Operators reach a robot's battery and fuses through a window in the flat side of its plastic housing, 360 mm long and 146 mm high with 12 mm corners, which needs a lid that keeps out dust and splashes. Four M6 threaded inserts stand round it on a grid of 400 × 130 mm centred on the window, their heads 13 mm across and 1.5 mm proud of the wall; a foam strip 10 mm wide and 2 mm thick goes round the window's edge. Lengthwise the wall is flat for 240 mm either side of the centre. Hands take the lid off and put it back for years, and 200 are made annually.

The lid has only to stay flat and survive handling, so it is one flat sheet: 2 mm 5052 aluminium, laser-cut and powder-coated. A thermoformed lid would need a tool and would seal less evenly.

It measures 424 × 166 mm. Above and below it overlaps the window by 10 mm, the width of the foam. At the ends it overlaps by 32 mm, because the inserts sit there, beside the window and outside the foam.

The inserts' heads act as spacers. The lid comes to rest on them 1.5 mm off the wall, which beside them squeezes the 2 mm foam by a quarter however hard the screws are turned. Half-way along, the four screws alone would not seal it: at about 0.03 N/mm² the two long strips of foam push with 0.6 N/mm, which over 400 mm would bow the 2 mm sheet by some 26 mm, so it would lift the whole 0.5 mm and the foam would lie slack. A stiffer lid alone would not cure it: the housing's wall is 3.2 mm ABS, some seven times limper than the sheet, and the foam would push it inward instead. So six sealed quarter-turn cam latches hold lid and wall together, three along each long edge, at the middle and 100 mm to either side. Their holes are 22.3 mm across, with two flats 20.3 mm apart that keep the 22 mm bodies from turning, and lie 35 mm above and below the lid's centre line: there a cam 45 mm long grips 7 mm behind the window's edge and stays clear of the round at the housing's floor. A latch may reach 40 mm behind the lid. The cams are of the adjustable kind, set 4.2 mm from the lid's back: 1.5 mm of gap and 3.2 mm of wall, less 0.5 mm for what yields, so that the foam would be squeezed by 1 mm if nothing did. Over the 100 mm between two grips the full 0.3 N/mm of one strip would bend the wall's edge, taken as a band 40 mm high held at both ends, by 0.3 mm, and the cams and the lid's edge beyond the latches by some 0.3 mm more. That is 0.6 mm for a force that the foam gives at 0.5 mm; as it eases when they yield, it stays squeezed by 1 / (1 + 0.6 / 0.5), some 0.45 mm. Four 6.6 mm holes take the M6 screws, with 12 mm from each hole's centre to the lid's end.

The corners have a 12 mm radius. The edges are drawn sharp, and must be chamfered 0.3 mm after cutting and before coating, since bare hands hold this piece.

The part in CadQuery (millimetres):

```python
"""Hatch. Behind it lie the battery and the fuses. Origin in the middle of the face that rests on the inserts' heads; x runs along its length, z points outward."""

import cadquery as cq

CLEAR = {3: 3.4, 4: 4.5, 5: 5.5, 6: 6.6, 8: 9}  # ISO 273 clearance holes
HATCH = (424, 166, 2)
HATCH_R = 12
HATCH_GRID = (400, 130)
LATCHES = [(x, y) for y in (-35, 35) for x in (-100, 0, 100)]  # their cams grip behind the window's long edges
LATCH_HOLE = (22.3, 20.3)  # across the round, and across the two flats that keep a latch from turning


def flatted(d, flats, spots, depth):
    rounds = cq.Workplane("XY").pushPoints(spots).circle(d / 2).extrude(depth)
    return rounds.intersect(cq.Workplane("XY").pushPoints(spots).rect(2 * d, flats).extrude(depth))


hatch = (
    cq.Workplane("XY")
    .box(*HATCH, centered=(True, True, False))
    .edges("|Z")
    .fillet(HATCH_R)
    .faces(">Z")
    .workplane(origin=(0, 0, HATCH[2]))
    .rarray(*HATCH_GRID, 2, 2)
    .hole(CLEAR[6])
    .cut(flatted(*LATCH_HOLE, LATCHES, HATCH[2]))
)

result = hatch
```
